Small roller for the trailing caster of an indoor robot; 60,000 a year.

It turns on a fixed, zinc-plated steel pin of 4 mm diameter, whose axis is 15 mm above the floor. Along the pin it has 5.4 mm between the caster's body and the pin's head or clip. The robot drives at about 0.24 m/s over wood, tile and rugs, and the caster swivels under load at each turn.

One roller can see 40 N for a moment, when a cat leans on the robot and the other roller is off the ground. There is no lubrication, and hair and damp are to be expected.

An unlubricated bore on a steel pin calls for a plastic that slides and resists wear, so the roller is PA6. At 40 N the bore sees 40 / (4 × 5) = 2 MPa, and at 0.24 m/s its surface slides at only about 0.03 m/s. The bore is 4.24 mm, which gives it play for moulding tolerances and dirt. Nylon swells in damp, by up to about 3% when soaked, but the roller is free to grow and its bore widens with it. The hub then grows about 0.15 mm wider, which its float along the pin takes up.

The hub is the full 5 mm wide, which leaves 0.4 mm to float along the pin. The rim is 4.6 mm wide, so a roller that runs square rubs on its neighbours only with its hub. The bore's play lets it lean by 0.24 / 5 = 0.048, or nearly 3°, which carries the rim about 0.6 mm sideways. Under a side load, as in a turn, the rim can therefore just brush the caster's body, at the cost of a little drag. Between hub and rim a 2.4 mm web saves material and cooling time.

The tread is slightly crowned and bevelled at its edges. It touches the floor near its middle, which eases swivelling on the spot. The section is the same on both sides, so the injection mould parts in the middle plane and the roller fits either way round.

CAD program (CadQuery, mm):

```python
"""Caster roller."""

import cadquery as cq

ROLLER_R = 15
ROLLER_W = 5
AXLE_D = 4

half, bore = ROLLER_W / 2, AXLE_D / 2 + 0.12
side = [
    (bore, half),
    (4, half),
    (4.2, 1.2),
    (ROLLER_R - 2.8, 1.2),
    (ROLLER_R - 2.6, half - 0.2),
    (ROLLER_R - 1, half - 0.2),
    (ROLLER_R - 0.1, half - 1.2),
]

roller = (
    cq.Workplane("XZ")
    .polyline([*side, (ROLLER_R, 0), *[(r, -z) for r, z in side[::-1]]])
    .close()
    .revolve(360, (0, 0), (0, 1))
)

result = roller
```
